- Carries a camera head between two bearings and turns on a pan spindle. 20,000 a year; aim for 120 g.
- Datum: pan axis, spindle's top face z = 0, x toward the drive side, y forward.
- Spindle: 13 mm spigot; M3 threads on 11 mm radius at 90°, 215°, 325°.
- Tilt bearings: axis z = 89.5; 18 mm outside, 19.5 mm flanges seated at x = ±48.
- Motor: x = 24 to 44, y = ±17.5, z = −21 to 14. Its plate (x = 44 to 45.5) takes M2.5 screws at y = ±12.5, z = 21.5, sliding 1.6 mm.
- Shell: M3 screws at (±14, ±24).
- Snap hooks, 5 mm wide: x = ±45.5, y = ±22, z = 35.5 and 103.5; also (±15, ±15.5) from above.
- Home sensor, at x = 48: peg and M3 screw 28.5 and 34.5 mm from the tilt axis, 15° rearward of straight down.
- Stop screws, M3: (0, −20.5); and 13.4 mm below the tilt axis at x = −48.
- Cables run to both sides.
- Hand twist: 3 N m.

One U-shaped stamping keeps both bearings and the spindle's face in a single piece. Its seats are reamed in line after bending, since bending alone wouldn't align them.

I use aluminium 5052, 2.5 mm thick. It comes to about 100 g, where steel of that thickness would weigh 300. The thickness gives the bearings a usable press seat, and drawn collars lengthen the M3 threads to 3.8 mm. 

The motor needs a large opening through the floor and the foot of one leg. I keep 11.8 mm of metal on each side of it. There a sideways twist, 32 N on each leg, gives 32 × 24/(2 × 11.8 × 2.5²/6) = 31 MPa. A twist about the pan axis strains this foot more and is to be tested. Slots above it let the motor slide to tension its belt.

The spindle holes are unevenly spaced, so the frame fits only one way. Rectangular windows take the snap hooks. Two 9 mm holes hold grommets for the cables, and paired slots take cable ties. The legs taper upward from 60 to 51 mm.

CAD program (CadQuery, mm):

```python
"""Yoke frame. Heights count from the table: the spindle's top face, z = 0 in the brief, lies at FRAME_Z = 48.5 here."""

import math
import cadquery as cq

SHEET = 1.5
FRAME_T = 2.5
M3 = 3
M3_CLEAR = 3.4
M25 = 2.5
M25_CLEAR = 2.9
COLLAR_H = {M3: 1.3, M25: 1.1}  # drawn collars lengthen the threads in sheet
LATCH_WINDOW = (2.4, 6)
TIE_WEB = 3.4
TIE_SLOT = (3.5, 2.5)
PITCH = 2
PINION_TEETH = 16
TILT_TEETH = 64
TILT_BELT = 268
MOTOR_W = 35
MOTOR_L = 20
TENSION = 1.6
TILT_BEARING = (12, 18, 4, 19.5, 0.8)
BEARING_GRIP = 0.01
SPIGOT_D = 13
SPINDLE_SCREWS = [(11 * math.cos(math.radians(a)), 11 * math.sin(math.radians(a))) for a in (90, 215, 325)]  # uneven, so the frame fits one way
PAN_STOP_R = 20.5
TILT_STOP_R = 13.4
SENSOR_TURN = -15
TILT_Z = 138
SKIRT_Z = 60
FRAME_Z, FRAME_TOP_Z, LEG_X, LEG_LOW, LEG_HIGH = 48.5, 159, 45.5, 30, 25.4
YOKE_SCREWS, SADDLE_LATCH, COVER_LATCH_Y, COVER_LATCH_ZS = (14, 24), (15, 15.5), 22, (84, 152)
PLATE_SCREW_Y, PLATE_SCREW_Z, SENSOR_SCREW_R, SENSOR_PEG_R = 12.5, 70, 34.5, 28.5
GROMMET_D, LEAD_HOLE_Z, CABLE_HOLE_Z, FLOOR_TIES, LEG_TIE_Z = 9, 83, 62, (-27, 17.8), 100


def four(x, y):
    return [(x, y), (-x, y), (-x, -y), (x, -y)]


def pitch_r(teeth):
    return teeth * PITCH / (2 * math.pi)


def centres(belt, teeth):
    """Distance between motor and wheel for a belt of that length."""
    free = belt - PITCH * (teeth + PINION_TEETH) / 2
    return (free + math.sqrt(free**2 - 8 * (pitch_r(teeth) - pitch_r(PINION_TEETH)) ** 2)) / 4


TILT_C = centres(TILT_BELT, TILT_TEETH)
LEG_OUT = LEG_X + FRAME_T
TILT_MOTOR_X = LEG_X - SHEET
TILT_MOTOR_Z = TILT_Z - TILT_C
MOTOR_ROOM_Z = TILT_MOTOR_Z + MOTOR_W / 2 + 1.5
TIE_Y = (TIE_WEB + TIE_SLOT[1]) / 2


def windows(plane, points, width, height, r, depth):
    """Cutters for rectangular windows with round corners."""
    return (
        plane.pushPoints(points)
        .rect(width, height)
        .extrude(depth)
        .edges(cq.selectors.ParallelDirSelector(plane.plane.zDir))
        .fillet(r)
    )


def below_axis(r, turn=SENSOR_TURN):
    """A place on a leg, in y and height."""
    return r * math.sin(math.radians(turn)), TILT_Z - r * math.cos(math.radians(turn))


def leg_holes(body, driven, seat=TILT_BEARING[1] - BEARING_GRIP):
    s = 1 if driven else -1
    depth = s * 3 * FRAME_T
    leg = cq.Workplane("YZ", origin=(s * (LEG_X - FRAME_T), 0, 0))
    latches = [(i * (COVER_LATCH_Y - LATCH_WINDOW[0] / 2), z) for i in (1, -1) for z in COVER_LATCH_ZS]
    body = body.cut(leg.pushPoints([(0, TILT_Z)]).circle(seat / 2).extrude(depth))
    body = body.cut(windows(leg, latches, *LATCH_WINDOW, 0.4, depth))
    if driven:
        body = body.cut(windows(leg, [(0, FRAME_Z)], MOTOR_W + 1.4, 2 * (MOTOR_ROOM_Z - FRAME_Z), 2, depth))
        return body.cut(
            leg.pushPoints([(PLATE_SCREW_Y, PLATE_SCREW_Z), (-PLATE_SCREW_Y, PLATE_SCREW_Z)])
            .slot2D(TENSION + M25_CLEAR, M25_CLEAR, 90)
            .pushPoints([below_axis(SENSOR_PEG_R)])
            .circle(2.2 / 2)
            .pushPoints([(0, LEAD_HOLE_Z)])
            .circle(GROMMET_D / 2)
            .extrude(depth)
        )
    body = body.cut(leg.pushPoints([(0, CABLE_HOLE_Z)]).circle(GROMMET_D / 2).extrude(depth))
    return body.cut(windows(leg, [(-TIE_Y, LEG_TIE_Z), (TIE_Y, LEG_TIE_Z)], *TIE_SLOT[::-1], 0.8, depth))


def floor_holes(body):
    depth = 2 * FRAME_T
    floor = cq.Workplane("XY", origin=(0, 0, FRAME_Z))
    latches = four(SADDLE_LATCH[0], SADDLE_LATCH[1] - LATCH_WINDOW[0] / 2)
    motor_x = TILT_MOTOR_X - MOTOR_L - 1 + (MOTOR_L + 8) / 2
    ties = [(x, y) for x in FLOOR_TIES for y in (-TIE_Y, TIE_Y)]
    return (
        body.cut(
            floor.pushPoints([(0, 0)])
            .circle((SPIGOT_D + 0.2) / 2)
            .pushPoints(SPINDLE_SCREWS)
            .circle(M3_CLEAR / 2)
            .pushPoints([(0, -PAN_STOP_R)])
            .circle((M3 + 0.2) / 2)
            .extrude(depth)
        )
        .cut(windows(floor, latches, *LATCH_WINDOW[::-1], 0.4, depth))
        .cut(windows(floor, [(motor_x, 0)], MOTOR_L + 8, MOTOR_W + 1.4, 2, depth))
        .cut(windows(floor, ties, *TIE_SLOT, 0.8, depth))
    )


SENSOR_TAP, STOP_TAP = below_axis(SENSOR_SCREW_R), below_axis(TILT_STOP_R, 0)

# A leg of the frame, in y and height
half = [(LEG_LOW, FRAME_Z), (LEG_LOW, SKIRT_Z), (LEG_HIGH, FRAME_TOP_Z)]
frame = (
    cq.Workplane("YZ")
    .polyline(half + [(-y, z) for y, z in half[::-1]])
    .close()
    .extrude(LEG_OUT, both=True)
    .edges("|X and >Z")
    .fillet(5)
    .edges("|Y and <Z")
    .fillet(2 * FRAME_T)
)
room = (
    cq.Workplane("XY", origin=(0, 0, FRAME_Z + FRAME_T))
    .box(2 * LEG_X, 2 * LEG_LOW + 2, FRAME_TOP_Z - FRAME_Z, centered=(True, True, False))
    .edges("|Y and <Z")
    .fillet(FRAME_T)
)
frame = floor_holes(frame.cut(room))
for driven in (True, False):
    frame = leg_holes(frame, driven)

# Drawn and tapped collars
for places, way in (
    (cq.Workplane("XY", origin=(0, 0, FRAME_Z)).pushPoints(four(*YOKE_SCREWS)), -1),
    (cq.Workplane("YZ", origin=(LEG_X, 0, 0)).pushPoints([SENSOR_TAP]), -1),
    (cq.Workplane("YZ", origin=(-LEG_X, 0, 0)).pushPoints([STOP_TAP]), 1),
):
    frame = frame.union(places.circle((M3 + FRAME_T) / 2).extrude(way * COLLAR_H[M3]))
    frame = frame.cut(places.circle(M3 / 2).extrude(2 * FRAME_T, both=True))

result = frame
```
